- One of the two upright walls of a tractor's box-shaped front axle beam. The beam rocks about a pin at its middle and carries a wheel at each end.
- Datum: the middle of the beam, on the pin's axis, which runs fore and aft.
- The pin's boss, 75 mm across, passes through the wall at the datum and is held by it.
- Top and bottom flanges, each 116 × 8 mm, have inner faces 92 mm apart. The walls' outer faces lie 54 mm ahead of and behind the centre.
- Upright kingpin bosses, 75 mm across, stand in the flanges 610 mm to each side.
- The steering cylinder's bracket sits on one wall's outer face, 105 to 255 mm to one side.
- Worst shock: 20 kN up at each wheel, 745 mm from the datum, shared by two walls.
- Mud and stones.
- 20 a year.

In a box beam the flanges take the bending and the walls take the shear and keep the flanges apart. A plain rectangle is enough, laser-cut from S355 like any flat weldment part.

It is 92 mm high, to fit between the flanges, and 1,220 mm long, so it ends level with the kingpins' axes. At 8 mm thick, with its outer face 54 mm from the centre, it passes each kingpin boss with 8.5 mm to spare. The flanges stand 4 mm proud outside as a ledge for the weld.

Shear is low: 20 kN / (2 × 92 × 8) = 14 MPa. The weak place is the middle, where a 75.3 mm hole for the pin's boss leaves only 8.3 mm of wall above and below. There I count on the flanges alone: 14.9 kNm at 54 mm from the axis gives 173 MPa, half of what S355 bears. The boss is welded all round, and hands its load to the wall.

The part in FreeCAD (millimetres):

```python
"""Beam web, drawn flat: x runs along the beam, y up and z to the rear.
The origin lies on the pin's axis, but in the wall's forward face, not in the middle of the beam."""

import FreeCAD as App
import Part
from FreeCAD import Vector

BEAM_HALF = 54
KINGPIN_Y = 610
BEAM_T = 8
BOSS_D = 75

web = Part.makeBox(2 * KINGPIN_Y, 2 * (BEAM_HALF - BEAM_T), BEAM_T, Vector(-KINGPIN_Y, BEAM_T - BEAM_HALF, 0))
bore = Part.makeCylinder((BOSS_D + 0.3) / 2, BEAM_T + 2, Vector(0, 0, -1))

result = web.cut(bore)
Part.show(result)
```
